- Fixed axle of a motorised vehicle wheel, clamped at one end. Positions run from mid-tread, positive toward the bracket.
- Bracket end: M16 x 1.5 nut at 50 kN, bracket slot 14 mm wide. A washer (contact from 17.2 mm diameter) seats at 47; thread reach needed 35 mm.
- Lip seal for 25 mm, 39.5 to 44.5.
- Ball bearing, 25 mm bore, free to slide, 26.5 to 38.5; wave washer behind it to 25.3, 35 mm outside.
- Stator hub, 22 mm bore, -13 to 6, pressed on from the blind end; key 6 x 6 x 16 centred at -4.5.
- Bearing, 17 mm bore, -28 to -16, held both ways; 17 x 1 circlip.
- Encoder holder on the last 4 mm, to -33.5, must not turn; its 7 x 3 mm socket reaches inside.
- A 7 mm cable enters at the bracket end. Four 2.2 mm leads leave sideways between 6 and 23, through a pressed-in silicone grommet with a 0.9 mm wall; five cores run on.
- Bending at 47: 205 N m. Torque: 25 N m.
- 5,000 a year.

Bending of 205 N m beside a hollow thread calls for 42CrMo4, turned, tempered and ground on its seats.

- The shoulder at 47 is 22.5 mm across and meets the thread in a 0.6 mm fillet. Under 50 kN it stays shut to about 220 N m, so the thread is spared most of the bending.
- From there a 30 degree nose leads the seal's lip up to the 25 mm seat.
- A 30 mm flange, 2 mm thick, backs the wave washer. A 26 mm collar stops the stator hub at 6.
- The hub's seat is 22.03 mm for a press fit; the bearing seats are 0.015 mm under size, so the rings slide.
- The bore is 8 mm, widened to 10 mm for 8 mm at each end, for a cable bush and for the socket. A rounded window, 7 x 14 mm, lets the leads out opposite the keyway.
- The keyway is 3.5 mm deep and leaves 3.5 mm to the bore.
- Two flats 14 mm apart fit the slot. One small flat at the blind end clocks the encoder holder.

The model, in CadQuery:

```python
"""Shaft."""

import math
import cadquery as cq

LEAD_IN, EDGE_BREAK = 0.5, 0.3
MAIN_BEARING, MAIN_BEARING_Z = (25, 47, 12, 32), 26.5  # 6005-2RS C3: it floats on the shaft, against a wave washer
END_BEARING, END_BEARING_Z = (17, 40, 12, 24.4), -16  # 6203-2RS C3: it locates the wheel, each ring between a shoulder and a circlip
SEAT_PLAY = 0.015  # the inner rings slide on
MAIN_SEAT_D = MAIN_BEARING[0] - SEAT_PLAY
END_SEAT_D = END_BEARING[0] - SEAT_PLAY
NOSE_D, NOSE_ANGLE = 22.5, 30  # the shaft's lead-in for the seal's lip, ISO 6194
WAVE_HIGH = 1.2
CLIP_GROOVE_D = 16.2
CLIP_GROOVE_W = 1.1
CLIP_Z = END_BEARING_Z - END_BEARING[2]
WAVE_Z = MAIN_BEARING_Z - WAVE_HIGH
THREAD_D = 16
TIP_Z = 84
SHOULDER_Z = 47
FLATS, FLATS_Z, SHOULDER_R, TIP_CHAMFER = 14, 48, 0.6, 1.2
COLLAR_D, COLLAR_Z, CARRIER_SEAT_D, SHAFT_END_Z = 26, 6, 22, -33.5
ABUTMENT_D, ABUTMENT_T = 30, 2  # carries the wave washer
RELIEF_W, RELIEF_DEPTH, SHRINK = 2, 0.3, 0.03  # grinding reliefs, interference of the carrier
BORE_D, MOUTH_D, MOUTH_DEPTH = 8, 10, 8  # the cable's way
WINDOW_W = 7
WINDOW_L = 14
WINDOW_Z = 15.5
KEY_W = 6
KEY_L = 16
KEY_Z = -4.5
KEY_SHAFT_DEPTH = 3.5
END_FLAT_R, END_FLAT_Z = 7.5, -30  # clocks the encoder base


def slope(degrees):
    return math.tan(math.radians(degrees))


def outline(points, plane="XZ"):
    """A closed sketch through points; a third number is the radius of that corner."""
    corners = [point[:2] for point in points]
    sketch = cq.Sketch().polygon([*corners, corners[0]])
    for x, y, radius in (point for point in points if len(point) > 2):
        sketch = sketch.vertices(cq.selectors.NearestToPointSelector((x, y, 0))).fillet(radius).reset()
    return cq.Workplane(plane).placeSketch(sketch)


def drilled(d, depth, z, way, point=118):
    """A drilled hole that starts at z and runs the given way along the axis."""
    return (
        cq.Workplane("XZ")
        .polyline([(0, z), (d / 2, z), (d / 2, z + way * depth), (0, z + way * (depth + d / 2 / slope(point / 2)))])
        .close()
        .revolve(360, (0, 0, 0), (0, 1, 0))
    )


def shaft_thread_side(stock=0):
    """From the tip to the abutment; stock is left on the seat for grinding."""
    thread, nose, seat, abutment = THREAD_D / 2, NOSE_D / 2, MAIN_SEAT_D / 2 + stock, ABUTMENT_D / 2
    return [(thread - TIP_CHAMFER, TIP_Z), (thread, TIP_Z - TIP_CHAMFER), (thread, SHOULDER_Z, SHOULDER_R), (nose, SHOULDER_Z),
            (seat, SHOULDER_Z - (seat - nose) / slope(NOSE_ANGLE), 1), (seat, WAVE_Z), (abutment - EDGE_BREAK, WAVE_Z), (abutment, WAVE_Z - EDGE_BREAK)]


def shaft_blind_side(stock=0):
    """From the blind end to the abutment."""
    seat, hub, collar, abutment, under = END_SEAT_D / 2, (CARRIER_SEAT_D + SHRINK) / 2, COLLAR_D / 2, ABUTMENT_D / 2, WAVE_Z - ABUTMENT_T
    return [(seat - LEAD_IN, SHAFT_END_Z), (seat + stock, SHAFT_END_Z + LEAD_IN + stock), (seat + stock, END_BEARING_Z), (hub - EDGE_BREAK, END_BEARING_Z),
            (hub + stock, END_BEARING_Z + (EDGE_BREAK + stock) / slope(20)), (hub + stock, COLLAR_Z), (collar - EDGE_BREAK, COLLAR_Z), (collar, COLLAR_Z + EDGE_BREAK),
            (collar, under, SHOULDER_R), (abutment - EDGE_BREAK, under), (abutment, under + EDGE_BREAK)]


SHAFT_GROOVES = [(MAIN_BEARING[0] - 2 * RELIEF_DEPTH, WAVE_Z, WAVE_Z + RELIEF_W),
                 (CARRIER_SEAT_D - 2 * RELIEF_DEPTH, COLLAR_Z - RELIEF_W, COLLAR_Z),
                 (END_BEARING[0] - 2 * RELIEF_DEPTH, END_BEARING_Z - RELIEF_W, END_BEARING_Z),
                 (CLIP_GROOVE_D, CLIP_Z - CLIP_GROOVE_W, CLIP_Z)]

shaft = outline(
    [(BORE_D / 2, TIP_Z), *shaft_thread_side(), *shaft_blind_side()[::-1], (BORE_D / 2, SHAFT_END_Z)]
).revolve(360, (0, 0, 0), (0, 1, 0))

for d, z0, z1 in SHAFT_GROOVES:
    shaft = shaft.cut(cq.Workplane("XY").workplane(offset=z0).circle(COLLAR_D / 2).circle(d / 2).extrude(z1 - z0))

for z, way in ((TIP_Z, -1), (SHAFT_END_Z, 1)):  # seat of the cable bush, room for the encoder's socket
    shaft = shaft.cut(drilled(MOUTH_D, MOUTH_DEPTH, z, way, 140))
    shaft = shaft.cut(drilled(MOUTH_D + 2 * LEAD_IN, 0.01, z - way * 0.01, way, 90))

for side in (1, -1):  # the flats
    flat = [(side * FLATS / 2, TIP_Z), (side * FLATS / 2, FLATS_Z, 1), (side * THREAD_D, FLATS_Z), (side * THREAD_D, TIP_Z)]
    shaft = shaft.cut(outline(flat).extrude(THREAD_D, both=True))

keyway = (
    cq.Workplane("YZ")
    .workplane(offset=CARRIER_SEAT_D / 2 - KEY_SHAFT_DEPTH)
    .center(0, KEY_Z)
    .slot2D(KEY_L, KEY_W, 90)
    .extrude(KEY_W)
)
window = cq.Workplane("YZ").center(0, WINDOW_Z).slot2D(WINDOW_L, WINDOW_W, 90).extrude(-COLLAR_D)
end_flat = (
    cq.Workplane("XY")
    .box(THREAD_D, THREAD_D, THREAD_D, centered=(False, True, False))
    .translate((END_FLAT_R, 0, END_FLAT_Z - THREAD_D))
)

result = shaft.cut(keyway).cut(window).cut(end_flat)
```
